- Job: keep a small thrust bearing together, with its grease, and hold it on a door hinge's knuckle even when the hinge pin is out.
- Datum: the knuckle's end face, with heights measured away from it. The brass-plated knuckle is 11.4 mm across, flush with the bearing.
- Its seat is 7.5 mm across and 4.5 mm deep, chamfered at 45° to 8.0 mm. A 6.75 mm pin inside needs a 7.0 mm bore.
- Contents, dropped in one by one: a race, 1.5 mm balls and a second race, 5.4 mm high in all. The races are 10.4 mm across with 0.3 mm outer corner radii.
- The second race ends in a boss 9.5 mm across and 0.8 mm high. It stands on a fixed knuckle 6.0 mm from the datum, with 0.2 mm of play.
- 300 N passes through the bearing. House dust must stay out.
- One million a year.

The heights leave 6.0 − 0.2 − 5.4 = 0.4 mm for a floor, so the cup is drawn from 0.4 mm DC01 strip and brass plated. Drawn brass could season-crack from its forming stresses.

The neck is 7.58 mm across, 0.08 mm over its seat, and 3 mm long, so it does not reach the bottom. Opening its bore to 7.0 mm for the pin thins its wall to 0.29 mm. The first race presses on the flat floor at about 300 N / 25 mm² = 12 MPa.

The wall leaves the races 0.1 mm all round. It stays straight until the cup is filled and is then rolled in to a 9.8 mm opening. The closed rim overlaps the second race's shoulder by 0.3 mm, with 0.2 mm of end play, and leaves 0.15 mm round the boss against dust. Its top is 0.2 mm below the boss's end, so it never rubs on the fixed knuckle.

The part in CadQuery (millimetres):

```python
"""Bearing cup. The floor's outside is z = 0, with the neck below. The rim stands straight until the cup is filled."""

from math import radians
import cadquery as cq

T = 2.2
BARREL_D = 11.4
BORE = BARREL_D - 2 * T
BEARING_H = 5.8
SEAT_D = 7.5
CUP_T = 0.4
CUP_R = 0.4  # inside, at the floor and at the rim
NECK_D = SEAT_D + 0.08  # sized by the last draw, and pressed into the seat
NECK_L = 3
NECK_R = 0.2
RIM_RELIEF = 0.2  # the free race stands this far proud of the rim
closed = True

bend = CUP_R + CUP_T / 2
wall = BEARING_H - RIM_RELIEF - CUP_T - 2 * bend
outer_r = CUP_R + CUP_T
root_r = NECK_R + CUP_T

# up the outside, from the neck to the side
profile = (
    cq.Workplane("XZ")
    .moveTo(NECK_D / 2, -NECK_L)
    .vLine(NECK_L - NECK_R)
    .tangentArcPoint((NECK_R, NECK_R))
    .hLineTo(BARREL_D / 2 - outer_r)
    .tangentArcPoint((outer_r, outer_r))
)
if closed:
    profile = (
        profile.vLine(wall)
        .tangentArcPoint((-outer_r, outer_r))
        .vLine(-CUP_T)
        .radiusArc((BARREL_D / 2 - CUP_T, outer_r + wall), CUP_R)
    )
else:
    profile = profile.vLine(wall + radians(90) * bend).hLine(-CUP_T)

# back down the inside
cup = (
    profile.vLineTo(outer_r)
    .tangentArcPoint((-CUP_R, -CUP_R))
    .hLineTo(NECK_D / 2 + NECK_R)
    .tangentArcPoint((-root_r, -root_r))
    .vLineTo(-NECK_L)
    .close()
    .revolve(360, (0, 0, 0), (0, 1, 0))
)

# the neck is ironed thinner, to clear the pin as the knuckles do
bore = cq.Workplane("XY").circle(BORE / 2).extrude(BEARING_H, both=True)

result = cup.cut(bore)
```
